- Links a robot's elbow drive to its forearm tube, which leaves at right angles.
- Datum: the point where the drive's axis (z) crosses the tube's axis (-x).
- Drive output: face at z = 100, rim 104 mm in diameter and 3 mm high, eight M10 threads on an 80 mm circle from 22.5°, and an 8 mm locating hole at -45° on that circle (from +x toward +y) for a pin with a 6 mm shank. Screws are M10 x 30.
- The fixed elbow housing, 174 mm across, ends at z = 104 and mustn't be touched. Only the lip of its rubber wiper runs on this part, at z = 103, on a ring 157 to 160 mm across.
- Tube flange: face at x = -98, 150 mm across, spigot 104 x 5 mm, ten M6 screws on a 128 mm circle from 15°, and a 6 mm dowel at 33° on that circle (both from +z toward +y).
- Two cables, 8 and 6 mm, pass from drive to tube.
- The M10 screws are driven from the side away from the drive.
- Load: 700 N m at peak. Weight counts.
- 200 a year; no hardened dies.

A hollow corner with three openings would be mostly chips if milled from solid. At 200 a year a sand casting in A356 round one core is the natural way. The barrel is 174 mm across, to match the elbow, and 187 long. It ends at z = 103, 1 mm short of the fixed housing, in a flat face for the wiper's lip. A 150 mm neck meets it with 5 mm blends, and the general wall is 7 mm.

The floor on the drive is 15 mm thick under the screw heads, so an M10 x 30 leaves 15 mm for the output's threads. Outside the heads its inner face steps back 3 mm, because the outer face stands 3 mm further out round the output's rim, and the floor stays about 15 mm thick. A 60 mm hole in it passes the cables. The rear opening is 148 mm wide, and a straight driver reaches all eight screws through it. Six M4 threads round it take a cover.

The neck's ring holds ten M6 threads, at 4 x 700 / (10 x 0.128) = 2.2 kN each. That ring, the rear rim and the 15 mm floor are thicker than the walls feeding them, so each needs its own riser and chill.

CAD program (build123d, mm):

```python
"""Forearm drum."""

import math
from typing import NamedTuple
from build123d import *

class Sizes:
    """The named sizes of one piece or unit."""

    def __init__(self, **sizes):
        self.__dict__.update(sizes)


PITCH = {3: 0.5, 4: 0.7, 5: 0.8, 6: 1, 8: 1.25, 9: 0.5, 10: 1.5, 12: 1.75, 16: 1.5, 20: 1.5, 22: 1, 25: 1.5}
CLEAR = {3: 3.4, 4: 4.5, 5: 5.5, 6: 6.6, 8: 9, 10: 11, 12: 13.5}
SINK = {3: 6.2, 4: 8, 5: 9.5, 6: 11, 8: 15, 10: 18, 12: 20}
CAP_HEAD = {3: (5.5, 2.5), 4: (7, 3), 5: (8.5, 4), 6: (10, 5), 8: (13, 6), 10: (16, 8), 12: (18, 10)}  # ISO 4762: head, key
WASHERS = {8: (8.4, 16, 1.6), 12: (13, 24, 2.5)}  # ISO 7089: bore, outside, thickness
LEAD_IN = 0.5
PILOT = 3
DOWEL_D = 6
DOWEL_L = 16
FOREARM = 675
SEAM = 1
LARGE = Sizes(name="Large", size=50, ratio=160, gear_nm=1096, tilt_nm=1487, motor_nm=8.2, rpm=3200, brake_nm=12, rated=900, peak=1400, speed=120,
              flange=214, flange_t=16, pcd=198, bolts=12, bolt=8, bolt_l=30, body=178, depth=46,
              out_z=32, out_d=150, out_pcd=112, out_n=8, out_m=12, out_l=35, out_start=22.5, way=80, floor=18, washers=True,
              tube_bore=26, in_d=94, in_pcd=84, small=4, motor=115, stack=50, air_gap=87, rotor=72, can=123, can_flange=155, can_pcd=140, can_m=5,
              bearing=(6808, 40, 52), support=(6806, 30, 42), brake_d=110, brake_t=22, brake_pcd=96, ring_d=54, lead=5.5,
              grams=Sizes(case=9450, output=4300, wave=750, stator=1750, rotor=700, brake=950, reader=70))
MEDIUM = Sizes(name="Medium", size=40, ratio=120, gear_nm=586, tilt_nm=450, motor_nm=4.3, rpm=2400, brake_nm=6, rated=360, peak=700, speed=120,
               flange=160, flange_t=14, pcd=144, bolts=10, bolt=8, bolt_l=30, body=127, depth=40,
               out_z=30, out_d=104, out_pcd=80, out_n=8, out_m=10, out_l=30, out_start=22.5, way=60, floor=15, washers=False,
               tube_bore=26, in_d=84, in_pcd=74, small=4, motor=100, stack=30, air_gap=76, rotor=62, can=107, can_flange=126, can_pcd=117, can_m=4,
               bearing=(6808, 40, 52), support=(6806, 30, 42), brake_d=104, brake_t=22, brake_pcd=92, ring_d=54, lead=4,
               grams=Sizes(case=3000, output=1450, wave=550, stator=880, rotor=330, brake=720, reader=70))
SMALL = Sizes(name="Small", size=25, ratio=80, gear_nm=113, tilt_nm=156, motor_nm=1.25, rpm=3120, brake_nm=2, rated=70, peak=150, speed=234,
              flange=107, flange_t=9, pcd=96, bolts=8, bolt=5, bolt_l=18, body=84, depth=26,
              out_z=22, out_d=76, out_pcd=64, out_n=6, out_m=6, out_l=20, out_start=15, way=48, floor=10, washers=False,
              tube_bore=17, in_d=55, in_pcd=48, small=3, motor=60, stack=25, air_gap=43, rotor=33, can=67, can_flange=83, can_pcd=75, can_m=3,
              bearing=(6806, 30, 42), support=(6804, 20, 32), brake_d=66, brake_t=18, brake_pcd=51, ring_d=38, lead=2.4,
              grams=Sizes(case=850, output=490, wave=160, stator=290, rotor=100, brake=240, reader=30))
BEARING_W = 7
WINDING = 6
CAN_BACK = 13
RING_W = 7
READER_T = 27
WAVE_SPRING = 1.5
for j in (LARGE, MEDIUM, SMALL):
    j.nose = j.out_z - PILOT - SEAM           # the housing ends a seam short of the next link
    j.coupling = -j.depth - 2                 # face of the wave generator's hub
    j.stack_top = -j.depth - 20
    j.stack_end = j.stack_top - j.stack
    j.wall_z = j.stack_end - WINDING - 3      # inside of the can's back
    j.spring_z = j.wall_z - BEARING_W - WAVE_SPRING
    j.back_z = j.wall_z - CAN_BACK
    j.brake_z = j.back_z - j.brake_t
    j.ring_z = j.brake_z - 1 - RING_W         # motor encoder ring; the output ring and the tube's bearing lie behind it
    j.support_z = j.ring_z - RING_W - 2 - BEARING_W
    j.end_z = j.brake_z - READER_T
    j.tube = j.support[1] + 2                 # drawn tube, turned down at both ends
    j.hollow = j.tube + 2
    j.head_seat = WASHERS[j.out_m][1] if j.washers else CAP_HEAD[j.out_m][0]
    j.dowel_angle = j.out_start + 180 / j.out_n
    j.lead_z = j.stack_top + 3.5
    j.lead_y = [k * (j.lead + 2) for k in (-1, 0, 1)]
    j.notch = 3 * (j.lead + 2) + 2
RIM_W = 13
RIM_L = 14
FLANGE_T = 14
CORNER = 10
FORE_TUBE = Sizes(d=100, wall=4, flange=150, pcd=128, bolts=10, pilot=104, lap=45, end=SMALL)
END_LIP = 6
TUBE_M = 6
ACCESS_D = 14
WRIST_BOX = Sizes(out=86, flat=108, end=58, ramp=84, mid=-11, window=(102, 74), cover=(124, 86), slots=8, slot_l=100, slot_pitch=9, joint=SMALL)
COVER_RIM = 6
WINDOW_R = 7
WRIST_CLIP = (-8, 48)  # from the box's corner, and along the barrel
SHOULDER = Sizes(d=224, wall=8, rear=126, nose=126, neck_d=220, neck=132, blend=0, drive=LARGE, on=LARGE, tube=None, box=None, screws=6)
FORE_DRUM = Sizes(d=174, wall=7, rear=84, nose=103, neck_d=150, neck=98, blend=5, drive=None, on=MEDIUM, tube=FORE_TUBE, box=None, screws=6)
WRIST = Sizes(d=124, wall=6, rear=80, nose=106, neck_d=116, neck=64, blend=0, drive=SMALL, on=SMALL, tube=None, box=WRIST_BOX, screws=5)
FORE_TUBE.length = FOREARM - FORE_DRUM.neck - FLANGE_T - END_LIP - WRIST.neck
DRAFT = 1.5
LARGE.board = MEDIUM.board = Sizes(name="Large driver board", pad="Large thermal pad", long=130, wide=88, holes=(122, 80), way=[(0, 23)], phase_pitch=26,
                                   plugs={"power in": (-56, -23), "power through": (-56, 0), "power fused": (-60, 23), "motor": (20, -39.5),
                                          "bus in": (21, 38), "bus out": (36, 38), "encoder": (60, 25), "brake": (50, 38)})
SMALL.board = Sizes(name="Driver board", pad="Thermal pad", long=98, wide=70, holes=(90, 62), way=[], phase_pitch=16,
                    plugs={"power in": (-44.5, -19), "power fused": (-44.5, -4), "motor": (16, -30),
                           "bus in": (5, 29), "bus out": (20, 29), "encoder": (44, 16), "brake": (34, 29)})
DOWN = (Align.CENTER, Align.CENTER, Align.MAX)
X = Vector(1, 0, 0)
Z = Vector(0, 0, 1)


class Holes(NamedTuple):
    """Like holes: their mouths, the way out of the metal, and how they are finished."""
    at: list
    out: Vector
    d: float
    depth: float
    kind: str = "drill"
    blind: bool = False
    sink: tuple = (0, 0)


def polar(r, degrees):
    return r * math.cos(math.radians(degrees)), r * math.sin(math.radians(degrees))


def circle_of(pcd, count, start=0):
    return [polar(pcd / 2, start + k * 360 / count) for k in range(count)]


def corners_of(w, h, x=0, y=0):
    return [(x + a * w / 2, y + b * h / 2) for a, b in ((1, -1), (1, 1), (-1, 1), (-1, -1))]


def level(z):
    return Plane.XY.offset(z)


def plain(face, points, d, depth, kind="drill", blind=False, sink=(0, 0), back=False):
    """Holes that go into a face; back: they are entered from behind its plane."""
    return Holes([face.from_local_coords(p) for p in points], -face.z_dir if back else face.z_dir, d, depth, kind, blind, sink)


def tapped(face, points, m, depth, blind=True, back=False):
    return plain(face, points, m, depth, "tap", blind, back=back)


def clear(face, points, m, depth, sunk=0, back=False):
    return plain(face, points, CLEAR[m], depth, sink=(SINK[m], sunk) if sunk else (0, 0), back=back)


def core_of(holes):
    """Diameter and depth of the tap drill."""
    pitch = PITCH[holes.d]
    return round(holes.d - pitch + 0.001, 1), holes.depth + (2 * pitch if holes.blind else 0)


def drill(*sets):
    """Sinks the holes into the part that is being built."""
    for holes in sets:
        steps = [(holes.d, holes.depth)]
        if holes.kind == "tap" and holes.blind:
            steps.append(core_of(holes))
        if holes.sink[0]:
            steps.append(holes.sink)
        for d, depth in steps:
            with Locations(*(Plane(p, z_dir=holes.out) for p in holes.at)):
                Cylinder(d / 2, depth, align=DOWN, mode=Mode.SUBTRACT)


def hull(circles, inset=0):
    """The face that a band round the circles (x, y, r; anticlockwise) encloses."""
    circles = [(Vector(x, y), r - inset) for x, y, r in circles]
    normals = []
    for (a, ra), (b, rb) in zip(circles, circles[1:] + circles[:1]):
        normals.append(math.degrees(math.atan2((b - a).Y, (b - a).X) - math.acos((ra - rb) / (b - a).length)))
    edges = []
    for k, (centre, r) in enumerate(circles):
        start, turn = normals[k - 1], (normals[k] - normals[k - 1]) % 360
        edges.append(Edge.make_three_point_arc(*(centre + Vector(*polar(r, start + f * turn)) for f in (0, 0.5, 1))))
        after, r_after = circles[(k + 1) % len(circles)]
        edges.append(Edge.make_line(edges[-1] @ 1, after + Vector(*polar(r_after, normals[k]))))
    return Face(Wire(edges))


def rounded(w, h, r, x=0, y=0):
    """The corner circles of a rounded rectangle."""
    return [(*p, r) for p in corners_of(w - 2 * r, h - 2 * r, x, y)]


def polygon(points, plane=Plane.XY):
    return Face(Wire.make_polygon([plane.from_local_coords(p) for p in points]))


def slab(face, z0, z1, mode=Mode.ADD, on=Plane.XY):
    """Extrudes an outline between two heights of a plane."""
    extrude(face.moved(on.offset(z0).location), z1 - z0, dir=on.z_dir, mode=mode)


def disc(d, z0, z1, mode=Mode.ADD, at=(0, 0), on=Plane.XY):
    with Locations(on.location * Pos(*at, (z0 + z1) / 2)):
        Cylinder(d / 2, abs(z1 - z0), mode=mode)


def spin(outside, bore=None, mode=Mode.ADD, on=Plane.XY):
    """Revolves the section between an outside line and a bore line about a plane's z."""
    bore = bore or [(0, outside[0][1]), (0, outside[-1][1])]
    points = list(dict.fromkeys(outside + bore[::-1]))
    revolve(polygon(points, Plane.XZ).moved(on.location), Axis(on.origin, on.z_dir), mode=mode)


def out_bolts(j):
    return circle_of(j.out_pcd, j.out_n, j.out_start)


def out_dowel(j):
    return [polar(j.out_pcd / 2, j.dowel_angle)]


def neck_face(h):
    """The neck's end, looking out."""
    return Plane((-h.neck, 0, 0), Z, -X)


def mate(h):
    """Where a housing lies on the output that carries it, looking into the housing."""
    return Plane((0, 0, h.nose - PILOT), X, -Z) if h.tube else Plane((PILOT - h.neck, 0, 0), Z, X)


def fin_face(h):
    return Plane((h.box.out, 0, h.box.mid), Z, X)


def seat_of(h):
    return h.nose - h.drive.nose


def rear_outline(h, inset=0, shift=0):
    """The barrel's section: round, or drawn out to the finned face."""
    if not h.box:
        return Face(Wire.make_circle(h.d / 2 - inset))
    x, y = h.box.out + shift - inset - CORNER, h.box.flat / 2 - inset - CORNER + 2
    return hull([(0, 0, h.d / 2 - inset), (x, -y, CORNER), (x, y, CORNER)])


def cap_screws(h):
    r = h.d / 2 - RIM_W / 2
    if not h.box:
        return circle_of(2 * r, h.screws, 30)
    return [polar(r, a) for a in (100, 180, 260)] + [(h.box.out - 9, side * (h.box.flat / 2 - 9)) for side in (-1, 1)]


def cover_screws(b):
    return corners_of(b.cover[0] - 12, b.cover[1] - 14)


def seat_threads(j, z):
    return tapped(level(z), circle_of(j.pcd, j.bolts, 180 / j.bolts), j.bolt, j.bolt_l - j.flange_t + 2)  # the screw ends clear of the tap's lead


def link_holes(j, face):
    """Bolt and dowel holes of a floor that lies on an output."""
    return [clear(face, out_bolts(j), j.out_m, j.floor, back=True), plain(face, out_dowel(j), DOWEL_D, j.floor, "ream", back=True)]


def root_dowel(t):
    return [polar(t.pcd / 2, 15 + 180 / t.bolts)]


def access_holes():
    """A straight driver reaches the screws of the base's output through the shoulder's crown.."""
    return plain(mate(SHOULDER).offset(SHOULDER.neck - PILOT + SHOULDER.d / 2), out_bolts(LARGE), ACCESS_D, 32)


def clip_thread():
    """In the flank of a wrist's box, for a clip on the gripper's hose; a screw blanks it."""
    flank = min(rear_outline(WRIST).edges().filter_by(GeomType.LINE), key=lambda edge: edge.center().Y)
    start, end = sorted((flank @ 0, flank @ 1), key=lambda p: p.X)
    along = (end - start).normalized()
    return tapped(Plane(end, along, along.cross(Z)), [WRIST_CLIP], 3, 7)


def housing_holes(h):
    holes = [*link_holes(h.on, mate(h)), tapped(level(-h.rear), cap_screws(h), 4, 8, back=True)]
    if h.drive:
        holes.append(seat_threads(h.drive, seat_of(h)))
    if h.tube:
        holes += [tapped(neck_face(h), circle_of(h.tube.pcd, h.tube.bolts, 15), TUBE_M, 14.5), plain(neck_face(h), root_dowel(h.tube), DOWEL_D, DOWEL_L - 5, "ream", True)]
    if h.box:
        holes.append(tapped(fin_face(h).offset(-COVER_RIM), cover_screws(h.box), 3, 6))
    if h is SHOULDER:
        holes.append(access_holes())
    if h is WRIST:
        holes.append(clip_thread())
    return holes


def ramp(h, inset=0):
    """What is left of the box behind its drafted ramp."""
    b, far = h.box, 2 * h.d
    side = polygon([(-far, -far), (far, -far), (far, b.end - inset), (b.out, b.end - inset), (h.d / 2 - 14, b.ramp - inset), (-far, b.ramp - inset)], Plane.XZ)
    with BuildPart() as wedge:
        for way in (-1, 1):
            lean = Vector(0, way * h.d, -h.d * math.tan(math.radians(DRAFT)))
            extrude(side, lean.length, dir=lean.normalized())
    return wedge.part


def housing_skin(h):
    kept = h.box and ramp(h)
    with BuildPart() as skin:
        if h.box:
            slab(rear_outline(h), -h.rear, h.nose)
            add(kept, mode=Mode.INTERSECT)
        disc(h.d, -h.rear, h.nose)
        disc(h.neck_d, -h.neck, 0, on=neck_face(h))
        if h.blend:
            fillet([e for e in skin.edges() if e.geom_type == GeomType.BSPLINE and e.center().X < -20], h.blend)
    return skin.part


def floor_line(j, r, stock):
    """The inside of a floor on an output, from its cable way outward: a pad for the screw heads, and a dished web."""
    pad = j.out_pcd / 2 + j.head_seat / 2 + 1
    return [(pad - stock / 4, j.floor + stock), (pad + 1.5, j.floor - 3), (r, j.floor - 4.5)]


def housing_room(h, stock=0, prints=0):
    """The inside of a housing; with stock and prints it is the sand core."""
    r, j, rim = h.d / 2 - h.wall, h.on, RIM_L - h.rear
    far, past = h.d, stock + prints
    kept = h.box and ramp(h, h.wall + 2)
    neck_r = h.neck_d / 2 - h.wall
    with BuildPart() as room:
        if h.box:
            slab(rear_outline(h, h.wall, h.wall - COVER_RIM - 9), rim, h.nose)
            add(kept, mode=Mode.INTERSECT)
        disc(2 * r, rim, h.nose)
        if h.tube:
            spin([(neck_r, -h.neck), (neck_r, -26), (h.tube.pilot / 2 - stock, -19 + 7 * stock / (neck_r - h.tube.pilot / 2)), (h.tube.pilot / 2 - stock, past)], on=neck_face(h))
        else:
            disc(2 * neck_r, -h.neck, -PILOT, on=neck_face(h))
        floor = floor_line(j, far if h.tube else neck_r + 1, stock)
        spin([(floor[-1][0], -PILOT - 1)] + floor[::-1], [(0, -PILOT - 1), (0, j.floor + stock)], Mode.SUBTRACT, mate(h))
        disc(j.way - 2 * stock, -PILOT - past, j.floor + stock + 1, on=mate(h))
        if h.drive:
            d, seat = h.drive, seat_of(h)
            ring = seat - seat_threads(d, 0).depth - 2 * PITCH[d.bolt] - 4
            spin([(far, ring - (far - d.body / 2) / 5), (far, h.nose + 1)], [(0, ring + d.body / 10), (0, h.nose + 1)], Mode.SUBTRACT)
            spin([(d.body / 2 - stock, ring - 3), (d.body / 2 - stock, seat + stock), (d.flange / 2 + 1 - stock, seat + 1.5 * stock), (d.flange / 2 + 1 - stock, h.nose + past)])
        slab(rear_outline(h, RIM_W + (0 if h.box else stock)), -h.rear - past, rim + 1)
        if h.box:
            slab(hull(rounded(*h.box.window, WINDOW_R), stock), -COVER_RIM - 16, past, on=fin_face(h))
    return room.part


h = FORE_DRUM

skin, room = housing_skin(h), housing_room(h)
with BuildPart() as casting:
    add(skin)
    add(room, mode=Mode.SUBTRACT)
    spin([(h.on.out_d / 2 + LEAD_IN, -PILOT), (h.on.out_d / 2, LEAD_IN - PILOT), (h.on.out_d / 2, 0)], mode=Mode.SUBTRACT, on=mate(h))
    if h.drive:
        spin([(h.drive.body / 2, seat_of(h) - LEAD_IN), (h.drive.body / 2 + LEAD_IN, seat_of(h))], mode=Mode.SUBTRACT)
    if h.box:
        slab(hull(rounded(*h.box.cover, WINDOW_R)), -COVER_RIM, 0, Mode.SUBTRACT, fin_face(h))
    drill(*housing_holes(h))

result = casting.part
```
